A robot's side opening is closed by a screwed panel that must lie flush. This part sets the depth of the ledge behind it.

- Datum: the panel's edge, a trapezium 486 mm wide below, 356 above and 331 high, with 62 mm corners.
- Body skin: 1.9 mm aluminium; its opening is 0.8 mm larger all round. Panel: 1.9 mm.
- Behind the part comes a 1.9 mm aluminium frame, whose outer edge lies 10 mm outside the datum. Foam tape on the frame runs 5 to 11 mm inside the datum.
- The panel is screwed to six standoffs, which stand 3.1 mm proud of the frame.
- The tape is 4.5 mm high and seals when squeezed by about a third.
- Skin, part and frame become one painted unit that must keep out dripping water.
- Load: the tape's push, 60 N per metre.
- 120 a year.

With skin and panel equally thick and flush, the gap left for the tape equals this part's thickness. A third off 4.5 mm leaves 3.0, so 3.04 mm stock fits as it comes. On its 3.1 mm standoffs the panel then stands 0.06 mm proud of the skin, which passes as flush. With the next thinner sheet, 1.9 mm, it would stand 1.2 mm proud, and standoffs shortened to bring it flush would let it crush the tape by more than half.

I cut it by laser as one closed ring in 5052-H32, the material of its neighbours, so that it can be welded between them and painted with the shell. Four strips would use less sheet but leave four joints for water to pass.

The inner edge follows the skin's opening, 0.8 mm outside the panel, so that no lip lies under the panel's edge, where thick paint would hold it proud. The panel itself ends level with the ring's outer face. The outer edge matches the frame's, 10 mm out. That leaves a band 9.2 mm wide, clear of the tape, with an edge on which to weld and seal. The tape's 60 N/m is no load for it.

The model, in CadQuery:

```python
"""Panel spacer, seen from outside: x = 0 is the panel's middle, y is the height above the ground, with the panel's lower edge at 595, and z = 0 lies on the frame."""

import cadquery as cq

PLATE = 3.04
PANEL, PANEL_R = ((243, 595), (178, 926)), 62
FRAME_OUT = 10
PANEL_GAP = 0.8

PANEL_OUTLINE = [PANEL[0], PANEL[1], (-PANEL[1][0], PANEL[1][1]), (-PANEL[0][0], PANEL[0][1])]


def panel_outline(inset, thickness):
    return (
        cq.Workplane("XY")
        .polyline(PANEL_OUTLINE)
        .close()
        .offset2D(-inset, "intersection")
        .extrude(thickness)
        .edges("|Z")
        .fillet(PANEL_R - inset)
    )


spacer = panel_outline(-FRAME_OUT, PLATE).cut(panel_outline(-PANEL_GAP, PLATE))

result = spacer
```
